This part closes the gear pocket of a robot's wrist and carries the trunnion on which the wrist swings. Datum: the swing axis on the housing's face; x forward, y up, z outward; mm.

- Housing: M3 threads on radius 37.3 at 20, 80, 210, 260 and 320°; two more on radius 29 round the gear's centre, at 85 and 140°. Dowels, 3 mm, on 37.3 at 50 and 235°. The grease pocket in its face reaches to radius 30 round the swing axis and 25.5 round the gear's centre.
- Gear, centred at (−35.9, 27.1): 47 across up to z = 2, hub 38 to 4.5, end washer 14 to 6.
- Trunnion: pilot 48, flange 75 seated at z = 8, five M4 screws on a 59 circle at 60° steps from 203°.
- The fork's cheek is at z = 11.
- A 4 mm gauge pin enters from outside at (−46.6, 53.5).
- Radial load on the trunnion: 1.3 kN at peak.
- Grease-tight. 300 a year.

The trunnion must run in line with the drive on the wrist's other side, so position matters most. I mill the cover from 10 mm 6061-T6 plate down to 8 mm, and cut the trunnion's 48 mm seat and the dowel holes in one set-up. Two dowels take the load: 1,300 / (2 × 7.07 mm²) = 92 MPa in shear.

The outline wraps two circles, 42 mm in radius round the trunnion and 33 round the gear. A stepped room inside follows gear, hub and washer with 0.5 mm of end clearance. It leaves 1.5 mm of wall over the washer, which carries no load there.

Only five trunnion threads are cut. A sixth, at 143°, would break into the gear's room, with just 3 mm of thread left over the hub. The five run through as well, and open into the housing's grease pocket, so their screws must go in with thread locker, which seals them. The M3 screws are countersunk, because the trunnion's flange lies half over five of them. The gauge hole is blind, 4 mm deep, and keeps the grease in.

The model, in build123d:

```python
"""Wrist side cover."""

import math
from collections import namedtuple
from build123d import *

LEAD = 0.5
G18 = (9.73, 0.907)
G14 = (13.16, 1.337)
PITCH = {3: 0.5, 4: 0.7, 5: 0.8, 6: 1, 8: 1.25, 10: 1.5, 16: 2}
TAP_DRILL = {3: 2.5, 4: 3.3, 5: 4.2, 6: 5, 8: 6.8, 10: 8.5, 16: 14, G18[0]: 8.8, G14[0]: 11.8}
CLEAR = {3: 3.4, 4: 4.5, 5: 5.5, 6: 6.6, 8: 9, 10: 11, 16: 18}
POINT = math.tan(math.radians(20))  # a 140 degree drill's point, for each mm of radius
Z = Vector(0, 0, 1)
FLIP = Rot(180, 0, 0)
ADD, CUT = Mode.ADD, Mode.SUBTRACT


def polar(r, angle, centre=(0, 0)):
    return centre[0] + r * math.cos(math.radians(angle)), centre[1] + r * math.sin(math.radians(angle))


def circle_of(count, diameter, start=0, centre=(0, 0)):
    return [polar(diameter / 2, start + 360 * k / count, centre) for k in range(count)]


def xy(points, z):
    return [Vector(u, v, z) for u, v in points]


def aim(place, way=Z):
    return (place * Pos(way)).position - place.position


def closed(arcs):
    """A face from (start, middle, end) arcs with straight lines between them; a sharp corner has no middle."""
    edges = []
    for (a, middle, b), following in zip(arcs, arcs[1:] + arcs[:1]):
        if middle is not None:
            edges.append(Edge.make_three_point_arc(a, middle, b))
        if (following[0] - b).length > 1e-6:
            edges.append(Edge.make_line(b, following[0]))
    face = Face(Wire(edges))
    return face if face.normal_at().Z > 0 else -face


def outline(corners):
    """A face through corners (u, v) or (u, v, radius)."""
    points, arcs = [Vector(*c[:2]) for c in corners], []
    for k, (p, c) in enumerate(zip(points, corners)):
        if len(c) < 3 or not c[2]:
            arcs.append((p, None, p))
            continue
        a, b = (points[k - 1] - p).normalized(), (points[(k + 1) % len(points)] - p).normalized()
        half = math.acos(a.dot(b)) / 2
        leg = c[2] / math.tan(half)
        arcs.append((p + a * leg, p + (a + b).normalized() * (c[2] / math.sin(half) - c[2]), p + b * leg))
    return closed(arcs)


def wrapped(circles, grow=0):
    """The face that a band laid anticlockwise round circles (u, v, radius) shuts in; it runs hollow past a negative radius."""
    normals, arcs = [], []
    for a, b in zip(circles, circles[1:] + circles[:1]):
        normals.append(math.degrees(math.atan2(b[1] - a[1], b[0] - a[0]) - math.acos((a[2] - b[2]) / math.dist(a[:2], b[:2]))))
    for k, (u, v, r) in enumerate(circles):
        sweep = (normals[k] - normals[k - 1]) % 360 - 360 * (r < 0)
        arcs.append(tuple(Vector(*polar(r + grow, normals[k - 1] + sweep * f, (u, v))) for f in (0, 0.5, 1)))
    return closed(arcs)


def prism(face, plane, start, end, draft=0, edge=0):
    """The face drawn out from start to end along the plane's normal, with draft and a rounded edge at its end."""
    way = Z * (end - start)
    base = Pos(0, 0, start) * (face if end > start else -face)
    solid = Solid.extrude_taper(base, way, draft) if draft else Solid.extrude(base, way)
    if edge:
        solid = solid.fillet(edge, solid.faces().sort_by(Axis.Z)[-1 if end > start else 0].edges())
    return solid.transform_shape(plane.reverse_transform)


def upright(face, z0, z1, mode=ADD, **form):
    add(prism(face, Plane.XY, z0, z1, **form), mode=mode)


def turn(section, place=Pos(), mode=ADD):
    """Revolves corners (radius, height) about the z of the place."""
    revolve(place * (Plane.XZ * outline(section)), Axis(place.position, aim(place)), mode=mode)


Bore = namedtuple("Bore", "mouth steps")


def mouth(point, way):
    return Plane(origin=point, z_dir=way).location


def bore(*bores):
    for place, steps in bores:
        section, top = [(0, 0)], 0
        for d, depth, *fit in steps:
            section += [(d / 2 + LEAD, -top), (d / 2, -top - LEAD)] if fit else [(d / 2, -top)]
            section.append((d / 2, -depth))
            top = depth
        turn(section + [(0, -top)], place, CUT)


Holes = namedtuple("Holes", "points way d depth kind drilled sink pitch", defaults=("plain", 0, None, 0))


def tapped_through(points, way, m, thickness, pitch=0):
    return Holes(points, way, m, thickness, "tap through", thickness, None, pitch or PITCH[m])


def doweled(points, way, d, depth, pressed=False):
    """Reamed for a dowel pin, which is pressed in or slides."""
    return Holes(points, way, d - 0.02 if pressed else d + 0.02, depth, "ream", depth + 1)


def reamed_through(points, way, d, thickness):
    return Holes(points, way, d, thickness, "ream through", thickness)


def countersunk(points, way, m, thickness):
    return Holes(points, way, CLEAR[m], thickness, "through", thickness, (round(2.26 * m, 1), 0))


def drill(*groups):
    for h in groups:
        r = (TAP_DRILL[h.d] if h.kind == "tap" else h.d - 0.2 * (h.kind == "ream")) / 2
        section = [(0, 0), (h.d / 2, 0)]
        if h.sink:  # a counterbore, or a countersink if it has no depth
            section = [(0, 0), (h.sink[0] / 2, 0)] + ([(h.sink[0] / 2, -h.sink[1]), (h.d / 2, -h.sink[1])] if h.sink[1] else [(h.d / 2, (h.d - h.sink[0]) / 2)])
        section.append((h.d / 2, -h.depth))
        if h.drilled > h.depth:
            section += [(r, -h.depth), (r, -h.drilled)]
        section.append((0, -max(h.depth, h.drilled) - r * POINT * ("through" not in h.kind)))
        tool = Solid.revolve(Plane.XZ * outline(section), 360, Axis.Z)
        add([mouth(p, h.way) * tool for p in h.points], mode=CUT)


LUG_R = 42
RIGHT_LUG = -57.5
SIDE_COVER_Y = -65.5
DOWEL_D = 3
TWIST_MODULE = 1
TWIST_TEETH = 45
TWIST_GEAR_Y = (54, 59.5)
HYPOID_ANGLE = 143
HYPOID_AT = polar(TWIST_MODULE * TWIST_TEETH, HYPOID_ANGLE)
GEAR_LUG = [(0, 0, LUG_R), (*HYPOID_AT, 33)]
SIDE_COVER_PATTERN = [polar(37.3, a) for a in (80, 20, 320, 260, 210)] + [polar(29, a, HYPOID_AT) for a in (140, 85)]
SIDE_COVER_DOWELS = [polar(37.3, a) for a in (50, 235)]
TRUNNION_PILOT = 48
TRUNNION_SCREWS = circle_of(6, 59, HYPOID_ANGLE)[1:]
TWIST_HUB_Y, TWIST_HUB_D, END_WASHER = (58, 62), 38, (14, 1.5)
BEND_ZERO = polar(28.5, 112, HYPOID_AT)
SMALL_ZERO_PIN = 4
SIDE_COVER_T = RIGHT_LUG - SIDE_COVER_Y
TWIST_GEAR_ROOM = [(TWIST_MODULE * (TWIST_TEETH + 4), TWIST_GEAR_Y[1]), (TWIST_HUB_D + 1, TWIST_HUB_Y[1]), (END_WASHER[0] + 2, TWIST_HUB_Y[1] + END_WASHER[1])]
SIDE_COVER_BORES = {"trunnion": Bore(Pos(0, 0, SIDE_COVER_T), [(TRUNNION_PILOT, SIDE_COVER_T + 1, "fit")]), "gear": Bore(Pos(*HYPOID_AT) * FLIP, [(d, y + 0.5 + RIGHT_LUG) for d, y in TWIST_GEAR_ROOM])}
SIDE_COVER_HOLES = {"screws": countersunk(xy(SIDE_COVER_PATTERN, SIDE_COVER_T), Z, 3, SIDE_COVER_T), "dowels": reamed_through(xy(SIDE_COVER_DOWELS, SIDE_COVER_T), Z, DOWEL_D + 0.02, SIDE_COVER_T),
                    "trunnion": tapped_through(xy(TRUNNION_SCREWS, SIDE_COVER_T), Z, 4, SIDE_COVER_T), "zero": doweled(xy([BEND_ZERO], SIDE_COVER_T), Z, SMALL_ZERO_PIN, 4)}

with BuildPart() as cover:
    upright(wrapped(GEAR_LUG), 0, SIDE_COVER_T)
    bore(*SIDE_COVER_BORES.values())
    drill(*SIDE_COVER_HOLES.values())

result = cover.part
```
